Rain, frost and knocks must be kept off a mower's control panel by a lid that one hand opens to 104° and that stays where it is left. From the hinge axis on the centreline, y forward and z up, 3 mm pins stand in two cheeks at x ±45, whose crowned top lies 7 mm above the axis in the middle and falls 9 mm by x 90. The handle that carries them has its rear face at y −10 at z −21, leaning forward to y −3 at its top. The panel is 158 mm wide and reaches from y −145 to −14, with a switch up to z −9.7 at (−43, −87); the deck round it rises from z −46 at y −153 to −31 at y −19. Two 5 mm magnets with their tops at (±26.5, −133, −34.5) hold the lid shut, and 20,000 are needed a year.

A thin cover that gets knocked in frost wants polycarbonate. I mould it 2.5 mm thick and 168 mm wide, which clears the panel, and its top continues the crown of the cheeks. The edge follows the deck's slope 0.8 mm above it, so the lid rests on its magnets and not on its rim.

Two lugs, 4 mm thick, reach forward between the cheeks and leave 1.4 mm on each side. An O-ring of 2 mm cord squeezed into each gap gives the friction that holds the lid wherever it is left. The lid weighs about 103 g with its centre some 87 mm from the axis, which makes 0.103 × 9.81 × 87 = 88 N·mm when it lies level. Each ring presses with some 42 N at a radius of 2.5 mm, and at a friction of 0.7 the two give 2 × 42 × 0.7 × 2.5 = 147 N·mm. Rings of 1 mm cord in gaps of 0.7 mm would press with about 17 N at 2 mm and give only 2 × 17 × 0.7 × 2 = 48 N·mm, so below about 60° the lid would fall shut. The wider gaps set the lugs 0.7 mm further in, so I ask the designer of the pins to make them 0.7 mm longer. The holes are 3.2 mm for the 3 mm pins.

Polycarbonate isn't magnetic, so a post over each magnet takes a small steel screw. The post ends 1.8 mm above the magnet, which is the height of the screw's head. At the rear a lip about 100 mm wide reaches back to y −163 for the fingers, some 12 mm behind the wall. Its underside is open at z −28, 18 mm above the deck. A mere swelling of the wall, which runs on down to 0.8 mm above the deck, would leave fingers nothing to get under, and they would slip when they lift against the magnets. The wall stays closed under the lip and keeps the rain out. Slides form the lugs' holes and, at the cost of one more, the lip's underside, and where the mould halves shut on each other the edge leans 3.5°.

CAD program (build123d, mm):

```python
"""Rear lid. Sizes count from the ground line under the mower's rear axle: the hinge axis lies at y 27, z 279.5."""

import functools
import math
from itertools import accumulate
from build123d import *

def both(*spots):
    """The spots on the right, then their mirror images on the left."""
    return [*spots, *((-x, *rest) for x, *rest in reversed(spots) if x)]


DRAFT = 1.0
SHUT_OFF = 3.5  # the least lean of an edge at which a mould's halves shut on each other
OUTSIDE = 1
SPINE_TOP = [(-135, 232.5), (15, 249), (135, 246), (175, 239), (320, 210), (440, 182)]
CROWN = [(-135, 269), (-60, 282), (20, 286.5), (98, 283), (160, 275), (260, 259), (345, 238), (435, 208)]  # (y, z) along the middle
CROWN_DROP, LID_WALL = 9, 2.5  # the drop is taken 90 from the middle
REAR_LID = [[(0, -126, 228), (34, -124, 228), (59, -120, 228), (84, -100, 228), (84, 40, 228)], [(0, -125.5, 244), (34, -123.5, 244), (59, -119.5, 244), (83.5, -99.5, 246), (82.5, 40, 259)],
            [(0, -103, 290), (29, -102, 290), (49, -99, 290), (60, -83, 290), (62, 40, 290)]]
REAR_LIP = [[(0, -124, 236), (28, -122.5, 236), (52, -119, 236), (54, -95, 236)], [(0, -123, 261), (28, -121.5, 261), (51, -118, 261), (52, -95, 268)], [(0, -101, 270), (26, -100, 270), (46, -98, 270), (47, -93, 270)]]
LIP_EDGE = [(0, -136), (26, -134.8), (42, -130.5), (50, -117)]  # (x, y) of the edge that the fingers lift
REAR_HINGE = (45, 27, 279.5)
LUG_T = 4
LUG_GAP = 1.4  # an O-ring of 2 mm cord squeezed in each gap holds the lid where it is left
REAR_CATCHES = both((26.5, -106, 245))


def lean(height, degrees=DRAFT):
    """How far a drafted wall moves over that height."""
    return height * math.tan(math.radians(degrees))


def pair(solid):
    return [solid, solid.mirror(Plane.YZ)]


def polygon(points, plane=Plane.XY, radius=0):
    face = Face(Wire.make_polygon([plane.from_local_coords((*p, 0)) for p in points]))
    return face.fillet_2d(radius, face.vertices()) if radius else face


def rounded(body, kind, radius, where=lambda box: True, least=40):
    """The body with its INSIDE or OUTSIDE corners of least degrees and more rounded; where picks them by their boxes."""
    body, sides, chosen = body.solid(), {}, []
    for face in body.faces():
        for edge in face.edges():
            sides.setdefault(edge, []).append((edge, face))
    for (edge, face), (_, other) in (two for edge, two in sides.items() if len(two) == 2 and where(edge.bounding_box())):
        a, b = face.normal_at(edge @ 0.5), other.normal_at(edge @ 0.5)
        if a.get_angle(b) > least and kind * a.cross(b).dot(edge % 0.5) > 0:
            chosen.append(edge)
    return body.fillet(radius, chosen)


def turned(profile, at=(0, 0, 0)):
    """An outline of (radius, z) revolved about the upright through at."""
    return Solid.revolve(polygon(profile, Plane.XZ), 360, Axis.Z).translate((*at, 0)[:3])


def peg(at, d, z0, z1, draft=DRAFT):
    """A round stub or core pin, d across at z0, that narrows toward z1."""
    return turned([(0, z0), (d / 2, z0), (d / 2 - lean(abs(z1 - z0), draft), z1), (0, z1)], at[:2])


def pad(at, w, l, z0, z1, r=1.0, draft=DRAFT):
    """A block with round corners, w by l at z0, that narrows toward z1."""
    less = lean(abs(z1 - z0), draft)
    faces = [polygon(both((w / 2 - k, -l / 2 + k), (w / 2 - k, l / 2 - k)), Plane(origin=(*at[:2], z)), r and max(r - k, 0.3)) for z, k in ((z0, 0), (z1, less))]
    return Solid.make_loft([f.outer_wire() for f in faces], True)


def across(outline, x0, x1):
    """An outline of (y, z) extruded from x0 to x1."""
    return Solid.extrude(polygon(outline, Plane.YZ.offset(x0)), (x1 - x0, 0, 0))


def rod(start, way, d, length):
    return Solid.make_cylinder(d / 2, length, Plane(origin=start, z_dir=way))


def sunk(net, depth, closed=True):
    """A net of points, each moved in by depth, square to the facets round it."""
    def moved(i, j):
        row, n = net[i], len(net[i])
        alongs = [row[k % n] - row[(k - 1) % n] for k in (j, j + 1) if closed or 0 < k < n]
        ups = [net[k][j] - net[k - 1][j] for k in (i, i + 1) if 0 < k < len(net)]
        normals = [a.cross(u).normalized() for a in alongs for u in ups]
        mean = sum(normals, Vector()).normalized()
        return row[j] - mean * (depth * len(normals) / sum(mean.dot(m) for m in normals))
    return [[moved(i, j) for j in range(len(row))] for i, row in enumerate(net)] if depth else net


def toward(p, q, step):
    """A step from p toward q that stays short of halfway."""
    return p + (q - p).normalized() * min(step, 0.45 * (q - p).length)


def blended(net, blends, inset, wire):
    """A solid through the rings of a net, straight from each to the next. blends: {ring: width} rounds those creases."""
    bands, last = [], wire(net[0])
    for k, ring in enumerate(net[1:], 1):
        if k in blends:
            width = max(blends[k] - 0.5 * inset, 0.8)
            low, high = ([toward(p, q, width) for p, q in zip(ring, other)] for other in (net[k - 1], net[k + 1]))
            turn = [wire(low), wire([(a + b) / 4 + p / 2 for a, b, p in zip(low, high, ring)]), wire(high)]
            bands += [[last, turn[0]], turn]
        else:
            bands.append([last, wire(ring)])
        last = bands[-1][-1]
    return Solid(Shell([Face(bands[0][0]), *(f for band in bands for f in Shell.make_loft(band, len(band) == 2).faces()), Face(last)]))


def faceted(rings, corners, inset=0, ease=0, blends={}):
    """A body through sloping rings, each given by its right half from the rear to the front; the first and last are level.
    Rings are splines between their corners, which ease rounds. inset moves all side faces in."""
    given = [[Vector(p) for p in both(*ring)] for ring in rings]
    net, count = sunk(given, inset), len(given[0])
    for k, other in ((0, 1), (-1, -2)):
        net[k] = [p + (q - p) * ((given[k][0].Z - p.Z) / (q.Z - p.Z)) for p, q in zip(net[k], net[other])]
    marks = [k for k, (_, j) in enumerate(both(*((p[0], j) for j, p in enumerate(rings[0])))) if j in corners]
    spans = [[k % count for k in range(a, b + 1)] for a, b in zip(marks, [*marks[1:], marks[0] + count])]
    steps = [[0, *accumulate((given[1][b] - given[1][a]).length for a, b in zip(span, span[1:]))] for span in spans]
    cut = ease and max(ease - 0.6 * inset, 0.8)

    def wire(ring):
        runs = [[ring[k] for k in span] for span in spans]
        runs = [[toward(r[0], r[1], cut), *r[1:-1], toward(r[-1], r[-2], cut)] for r in runs]
        sides = [Edge.make_spline(r, parameters=s) if len(r) > 2 else Edge.make_line(*r) for r, s in zip(runs, steps)]
        turns = [[Edge.make_bezier(a @ 1, ring[span[-1]], b @ 0)] if cut else [] for a, b, span in zip(sides, [*sides[1:], sides[0]], spans)]
        return Wire([e for side, turn in zip(sides, turns) for e in (side, *turn)])
    return blended(net, blends, inset, wire)


def height(line, y):
    """The z of a line of (y, z) at y."""
    (a, p), (b, q) = next(span for span in zip(line, line[1:]) if y <= span[1][0])
    return p + (q - p) * (y - a) / (b - a)


def pilot(at, d, z0, z1):
    """A cored hole for a thread-forming screw of diameter d, from its mouth at z0, with a lead-in."""
    r, way = 0.4 * d, math.copysign(1, z1 - z0)
    return turned([(0, z0 - way), (r + 0.4, z0 - way), (r + 0.4, z0), (r, z0 + 0.5 * way), (r - lean(abs(z1 - z0), 0.5), z1), (0, z1)], at[:2])


@functools.cache
def crown(depth):
    """All that lies more than depth under the crowned surface that the lid shares with the cheeks."""
    wires = []
    for y, z in CROWN:
        corners = [(-90, y, z - depth - CROWN_DROP), (-90, y, 150), (90, y, 150), (90, y, z - depth - CROWN_DROP)]
        wires.append(Wire([Edge.make_three_point_arc(corners[-1], (0, y, z - depth), corners[0]), *(Edge.make_line(a, b) for a, b in zip(corners, corners[1:]))]))
    return Solid.make_loft(wires)


def crowned(body, depth, radius):
    """The body cut off at the crown, with that edge rounded."""
    body = (body & crown(depth)).solid()
    top = max((f for f in body.faces() if f.normal_at().Z > 0.8), key=lambda f: f.area)
    return body.fillet(radius, top.edges()) if radius > 0 else body


def rear_lid_body(inset):
    return crowned(faceted(REAR_LID, {2, 3, 4}, inset, ease=5), inset, 2.5 - inset) + faceted(REAR_LIP, {2, 3}, inset)


def lip_ledge():
    """The ledge over the fingers; its underside rises to the rear, which frees the slide that forms it."""
    sections = [polygon([(-110, 251.3), (y + 0.8, 251.3 + lean(-110 - y)), (y, 252.7), (y + 0.8, 253.7), (-110, 254.2)], Plane.YZ.offset(x)) for x, y in sorted(both(*LIP_EDGE))]
    return Solid.make_loft([face.outer_wire() for face in sections], True)


def rear_lid_edge():
    """What lies under and ahead of the rear lid's edge."""
    return across([(-160, 200), *((y, height(SPINE_TOP, y) + 0.8) for y in (-160, 8)), (8.4, 255), (14.8, 255.2), (20.3, 278), (20.3 + lean(22, SHUT_OFF), 300), (60, 300), (60, 200)], -100, 100)


def catch_post(at, top):
    """A post whose steel screw meets the magnet."""
    return peg(at, 4.8 + 2 * lean(top - at[2]), top, at[2] + 1.8)


def rear_lug():
    x, y, z = REAR_HINGE
    return across([(y - 22, 283), (y - 8, z - 5.5), (y + 1.5, z - 3.6), (y + 3.6, z - 1.5), (y + 3.5, z + 1.5), (y + 1.5, z + 3.5), (y - 8, z + 3.9)], x - LUG_GAP - LUG_T, x - LUG_GAP)


with BuildPart() as lid:
    add(rear_lid_body(0))
    add(lip_ledge())
    webs = [pad((x, y - 5), 5.6, 10, 285, 262, 0) for x, y, _ in REAR_CATCHES]
    add(rounded(rear_lid_body(LID_WALL), OUTSIDE, LID_WALL / 2, lambda box: box.min.Z > 240 and box.min.Y < 0, 50).cut(*(catch_post(at, 285) for at in REAR_CATCHES), *webs), mode=Mode.SUBTRACT)
    add(rear_lid_edge(), mode=Mode.SUBTRACT)
    add(pair(rear_lug()))
    add([pilot(at, 2.2, at[2] + 1.8, at[2] + 21) for at in REAR_CATCHES], mode=Mode.SUBTRACT)
    add(pair(rod((REAR_HINGE[0], *REAR_HINGE[1:]), (-1, 0, 0), 3.2, 6)), mode=Mode.SUBTRACT)

result = lid.part
```
